- Four keys on a wheelchair's joystick box: one latching power switch, which is also the emergency stop, and three push keys.
- Datum: the middle of the four keys, on the inner face of the box's top. z up.
- Box top: 2.2 mm thick, with round openings of 8.4 mm at x = ±6, y = ±8.
- Circuit board: upper face at z = -10.3. Under the opening at (-6, -8) is the latching switch, 8 mm high, which stays 1.5 mm down when on. Under the others are switches 2 mm high.
- A display window starts at x = 16.
- Gloved or weak fingers, found by touch. Rain must not run straight in through the openings.
- Nothing but box and board is there to hold it.
- Quantity: 4,000 a year.

Four separate buttons would each need guiding and sealing. One silicone moulding does both: a sheet 25 × 30 mm and 1 mm thick lies under the box top and covers all four openings, and the keys rise from it.

The keys are 8 mm across with 2° of taper, so they move freely in their openings. Three stand 1.2 mm proud. The power key stands 2.7 mm proud, so a finger finds it first. Pressed by the switch's 1.5 mm, it comes about level with the others, so a finger can latch it without sinking into the opening.

Under each key a 3.4 mm plunger ends 0.2 mm above its switch, so nothing is pressed at rest. The power key's plunger is short and the others are 7.1 mm long, to suit the two switch heights.

Four feet stand on the board, 9.3 mm below the sheet. They hold it against the box top while a key is pressed, and no fastener is needed.

CAD program (build123d, mm):

```python
"""Keypad. The middle of the four keys, the brief's datum, lies at x = 18 here; y and z are the brief's."""

import math
from build123d import *

WALL = 2.2


def slope(angle):
    return math.tan(math.radians(angle))


BOX_H = 30
BOX_SEAT = 17.5
KEYS = [(x, y) for x in (12, 24) for y in (-8, 8)]
KEY_D = 8
SWITCH_H, POWER_SWITCH_H, POWER_TRAVEL = 2, 8, 1.5


def face_of(pieces, plane):
    """A face from arcs (start, middle, end) and points, joined by straight lines."""
    edges = []
    for this, then in zip(pieces, pieces[1:] + pieces[:1]):
        if len(this) == 3:
            edges.append(Edge.make_three_point_arc(*this))
        if (then[0] - this[-1]).length > 1e-5:
            edges.append(Edge.make_line(this[-1], then[0]))
    return plane * Face(Wire(edges))


def outline(corners, plane=Plane.XY):
    """A face through corners (x, y), or (x, y, radius) where the corner is rounded."""
    pieces = []
    for before, this, after in zip(corners[-1:] + corners[:-1], corners, corners[1:] + corners[:1]):
        at = Vector(*this[:2])
        if len(this) < 3 or not this[2]:
            pieces.append([at])
            continue
        a, b = ((Vector(*p[:2]) - at).normalized() for p in (before, after))
        half = math.radians(a.get_angle(b)) / 2
        run = this[2] / math.tan(half)
        pieces.append([at + a * run, at + (a + b).normalized() * (this[2] / math.sin(half) - this[2]), at + b * run])
    return face_of(pieces, plane)


def oblong(x0, x1, y0, y1, r=0):
    return [(x0, y0, r), (x1, y0, r), (x1, y1, r), (x0, y1, r)]


def prism(sketch, z0, z1, draft=0, mode=Mode.ADD, plane=Plane.XY):
    """Extrudes corners or a face from z0 to z1; with draft it narrows toward z1."""
    face = plane.offset(z0) * (outline(sketch) if isinstance(sketch, list) else sketch)
    if face.normal_at().dot(plane.z_dir) * (z1 - z0) < 0:
        face = -face
    extrude(face, abs(z1 - z0), taper=draft, mode=mode)


def post(d, z0, z1, spots=((0, 0),), draft=0, mode=Mode.ADD, plane=Plane.XY):
    """Round bosses or holes from z0 to z1; with draft they narrow toward z1."""
    height = abs(z1 - z0)
    with Locations(*[plane.location * Pos(*spot[:2], (z0 + z1) / 2) * Rot(180 * (z1 < z0), 0, 0) for spot in spots]):
        if draft:
            Cone(d / 2, d / 2 - height * slope(draft), height, mode=mode)
        else:
            Cylinder(d / 2, height, mode=mode)


KEYPAD_FEET = [(18, -12.5), (18, 12.5), (8, 2), (28, 0)]  # stand on the board

xs, ys = zip(*KEYS)
with BuildPart() as keypad:
    prism(oblong(min(xs) - 6.5, max(xs) + 6.5, min(ys) - 7, max(ys) + 7, 3), -1, 0)
    for keys, proud, switch in ((KEYS[:1], 1.2 + POWER_TRAVEL, POWER_SWITCH_H), (KEYS[1:], 1.2, SWITCH_H)):
        post(KEY_D, 0, WALL + proud, keys, 2)
        post(3.4, -1, BOX_SEAT + switch + 0.2 + WALL - BOX_H, keys, 2)
    post(3.2, -1, BOX_SEAT + WALL - BOX_H, KEYPAD_FEET, 2)

result = keypad.part
```
